A strap ratchet holds its load on toothed wheels at both ends of the spindle, each end in a gap of 6.6 mm. Together they resist 500 N m, in 100,000 ratchets a year. The spindle is two half-round bars, 22 mm across with a 5 mm slot between them; their edges are rounded to 2.5 mm on one side and 1.5 mm on the other, and a wheel must not go on half a turn out of phase. The holding pawl is 4.5 mm thick, slides on a ray from the axis and should come to rest 20 mm out; it must be lifted smoothly by the passing teeth. The handle's 111° stroke has to give three clicks with some to spare. The maker's dies cannot punch a web narrower than the sheet is thick.

Two openings that follow the half-round bars with 0.15 mm of play leave a web of 4.7 mm between them. That rules out one thick wheel a side, so each wheel is 3 mm sheet and two fill 6 mm of the gap. The openings repeat the bars' unequal corners, which blocks a wheel turned by half a turn.

Eleven teeth give 32.7° a click: three take 98° of the 111°. More teeth would be narrower at the root, and each wheel's tooth carries 125 N m / 22 mm = 5.7 kN.

The loaded flank is parallel to the pawl's ray, so the load does not push the pawl out. Tips lie at a radius of 24 mm and roots at 19 mm, rounded to 0.8 mm. The backs curve at 26 mm radius and lift the pawl at a nearly constant angle.

The material is C45, stamped, hardened to 47 HRC for wear at the flanks, and zinc plated. Steel this hard takes up hydrogen in the plating bath, and a loaded tooth could then crack without warning. The wheels are therefore baked at 200 °C for 18 hours, starting within 4 hours of plating. They are passivated only afterwards, as the heat would spoil that film. The bake is cooler than the tempering that gives 47 HRC, so the flanks stay as hard.

The part in CadQuery (millimetres):

```python
"""Wheel."""

import math

import cadquery as cq

PLAY = 0.2
SPINDLE_D = 22
WEB_SLOT = 5
SPINDLE_EDGES = 2.5, 1.5  # unequal, so that no wheel goes on half a turn out of phase
WHEEL_T, TEETH, TIP_R, ROOT_R, TOOTH_R = 3, 11, 24, 19, 0.8
TIP_LAND, BACK_R, CREST_R = 3.2, 26, 2.5
KEY_ANGLE, KEY_PLAY = 23, 0.15  # from a seated pawl's ray to the middle of an opening; round each spindle half
HOLD_T = 4.5
HOLD_TIP = 20
CLICK = 360 / TEETH


def ray(r, angle, side=0):
    """The point r along a ray from the origin, and side to the left of it."""
    c, s = math.cos(math.radians(angle)), math.sin(math.radians(angle))
    return r * c - side * s, r * s + side * c


def round_off(body, points, radius):
    """Fillets the body's upright edges nearest to these points."""
    uprights = body.edges("|Z")
    edges = [uprights.edges(cq.selectors.NearestToPointSelector((x, y, WHEEL_T / 2))).val() for x, y in points]
    return body.newObject(edges).fillet(radius)


def spindle_section(play=0):
    r = SPINDLE_D / 2 + play
    x = WEB_SLOT / 2 - play
    y = math.sqrt(r**2 - x**2)
    section = cq.Workplane("XY").moveTo(x, -y).threePointArc((r, 0), (x, y)).close().extrude(WHEEL_T)
    for corner, radius in zip(("<Y", ">Y"), SPINDLE_EDGES):
        section = section.edges("|Z").edges(corner).fillet(radius + play)
    return section


flank = (HOLD_T + PLAY) / 2
tip, crest = ((math.sqrt(TIP_R**2 - side**2), side) for side in (flank, flank + TIP_LAND))
tooth = [(HOLD_TIP, -HOLD_T / 2), (ROOT_R, flank), tip, crest]  # the holding pawl seats on the first corner
teeth = [[ray(r, k * CLICK, side) for r, side in tooth] for k in range(TEETH)]
key = spindle_section(KEY_PLAY)

outline = cq.Workplane("XY").moveTo(*teeth[0][0])
for corners, following in zip(teeth, teeth[1:] + teeth[:1]):
    for corner in corners[1:]:
        outline = outline.lineTo(*corner)
    outline = outline.radiusArc(following[0], -BACK_R)
wheel = outline.close().extrude(WHEEL_T)
wheel = round_off(wheel, [corner for corners in teeth for corner in corners[1:3]], TOOTH_R)
wheel = round_off(wheel, [corner for corners in teeth for corner in corners[::3]], CREST_R)
for half in (key, key.mirror("YZ")):
    wheel = wheel.cut(half.rotate((0, 0, 0), (0, 0, 1), KEY_ANGLE))

# After zinc plating: bake at 200 °C for 18 hours, starting within 4 hours, then passivate
result = wheel
```
